Design the body of a compact servo motor. It holds the stator, joins the two end pieces and sheds about 40 W at full rating without a fan.

Datum is its rear face, on the axis. The rear shield enters with a 48 mm spigot, and its inner parts reach to +8 mm. The stator is 50 mm in diameter and 22 mm long, with windings standing out 4 mm at each end. The front flange enters with a 50 mm spigot, 3 mm long. Keep 1 mm between windings and end pieces.

Both ends are held by M3 screws at x ±15, y ±25 mm, which reach up to 10 mm in. A connector pokes in at the rear to +2.1 mm, with corners at x 23.3, y ±5.9. Four 8 mm pillars pass outside on a 49.5 mm square and carry the leg's load, so the housing sees only motor torque, 1.27 N m at peak. Stay within a 62 mm square. Yearly need: 360.

An outline that is the same all along, with cooling grooves, suits an extrusion: 360 pieces use only about 15 m of 6063 profile a year. Each length is then bored in line for stator and shield, so both ends share one axis.

The length adds up to 8 + 1 + 4 + 22 + 4 + 1 + 3 = 43 mm. The rear bore is 48 mm. From the front a 50.04 mm seat runs 30 mm deep, and the 1 mm step at its end sets the stator's position. The 0.04 mm is for adhesive.

The section is 60 mm square with notched corners. Each notch has a 5.75 mm radius about its pillar, which leaves 1.75 mm of air and 4.2 mm of wall to the stator seat. Two opposite sides have six grooves each, 2 × 2 mm, for more cooling surface.

Even so, the body alone misses its 40 W by far. Its outline is 269 mm long with the grooves, so 43 mm of it has 116 cm² of surface; in still air, at about 10 W/m²K and 60 K over the room, that sheds 7 W. More grooves within 62 mm can't make up the other 33 W, so these leave through the front flange and the leg's aluminium cylinder beyond it. The joint with the flange gets thermal paste, and the designers of flange and cylinder are asked for the same on the joints that follow.

Walls and joints on the way cost up to 20 K. That leaves the far surface 40 K over the room, where 33 W need 33 / (10 × 40) = 0.083 m². The barrel's designer is asked for this as 830 cm² of widely spaced fins, on top of the plain cylinder's surface, which has its own screw's heat to shed. With them, 7 + 33 W make up the 40 W; without them the motor can't hold its full rating.

The connector's corners lie 24.04 mm from the axis, just beyond the bore's 24. A relief 3 mm deep lets them in. M3 threads, 11 mm deep, are cut in both ends.

The model, in CadQuery:

```python
"""Motor housing."""

import math
import cadquery as cq

LEAD_IN = 0.5  # chamfer on bores, spigots and shaft ends
BOND = 0.04  # glue line, on the diameter
PITCH = {2.5: 0.45, 3: 0.5, 4: 0.7, 5: 0.8, 6: 1.0, 8: 1.25}
MOTOR_W = 60
MOTOR_CIRCLE = 70
TIE_SQUARE = MOTOR_CIRCLE * math.cos(math.radians(45))
NOTCH, NOTCH_EDGE = 19, 1  # the corners are cut away for the pillars, this far from the middle
COVER_Z = 66
COVER_H = 22
SHIELD_T = 3
HOUSING_L = 43
SHIELD_Z = COVER_Z + COVER_H
HOUSING_Z = SHIELD_Z + SHIELD_T
FLANGE_Z = HOUSING_Z + HOUSING_L
FIN_SLOTS, FIN_SLOT_W, FIN_SLOT_DEPTH = (6, 10, 14), 2, 2
MOTOR_SCREWS = (30, 50)
MOTOR_THREAD = 11
STATOR_Z = 104
STATOR_D = 50
HOUSING_BORE = 48
PLUG_WINDOW = (13.4, 14, 2.1)  # shield and housing stand clear of plug and latch: along x, along y, corner
PLUG_WINDOW_X, PLUG_WINDOW_Z = 18.9, 94  # its middle and its top


def grid(x, y=None):
    """The corners of a rectangle about the origin."""
    return [(i * x / 2, j * (y or x) / 2) for i, j in ((1, 1), (-1, 1), (-1, -1), (1, -1))]


def drill_depth(d, thread):
    return thread + 2.5 * PITCH[d]


def rounded_blocks(points, length, width, corner, height):
    """Upright blocks with rounded corners, standing on z = 0."""
    return (
        cq.Workplane("XY")
        .pushPoints(points)
        .rect(length, width)
        .extrude(height)
        .edges("|Z")
        .fillet(corner)
    )


def tapped_holes(body, face, points, d, thread):
    """Blind threads with their core holes, into a face across z."""
    for diameter, depth in ((d - PITCH[d], drill_depth(d, thread)), (d, thread)):
        body = body.faces(face).workplane(origin=(0, 0, 0)).pushPoints(points).hole(diameter, depth)
    return body


# thermal paste on the front face: most of the heat leaves through the flange
housing = (
    cq.Workplane("XY")
    .rect(MOTOR_W, MOTOR_W)
    .extrude(HOUSING_L)
    .cut(rounded_blocks(grid(2 * NOTCH + MOTOR_W), MOTOR_W, MOTOR_W, TIE_SQUARE / 2 - NOTCH, HOUSING_L))
    .edges("|Z")
    .filter(lambda e: max(abs(e.Center().x), abs(e.Center().y)) > MOTOR_W / 2 - 1e-3)
    .fillet(NOTCH_EDGE)
)

# cooling grooves
groove_points = [p for x in FIN_SLOTS for p in grid(2 * x, MOTOR_W)]
housing = housing.cut(rounded_blocks(groove_points, FIN_SLOT_W, 2 * FIN_SLOT_DEPTH, 0.6, HOUSING_L))

# bore and stator seat, each with its lead-in
bore_r = HOUSING_BORE / 2
seat_r = (STATOR_D + BOND) / 2
seat_z = HOUSING_L - (FLANGE_Z - STATOR_Z)
bore = (
    cq.Workplane("XZ")
    .polyline(
        [
            (0, 0),
            (bore_r + LEAD_IN, 0),
            (bore_r, LEAD_IN),
            (bore_r, seat_z),
            (seat_r, seat_z),
            (seat_r, HOUSING_L - LEAD_IN),
            (seat_r + LEAD_IN, HOUSING_L),
            (0, HOUSING_L),
        ]
    )
    .close()
    .revolve(360, (0, 0), (0, 1))
)
housing = housing.cut(bore)

housing = housing.cut(rounded_blocks([(PLUG_WINDOW_X, 0)], *PLUG_WINDOW, PLUG_WINDOW_Z - HOUSING_Z))

for face in (">Z", "<Z"):
    housing = tapped_holes(housing, face, grid(*MOTOR_SCREWS), 3, MOTOR_THREAD)

result = housing
```
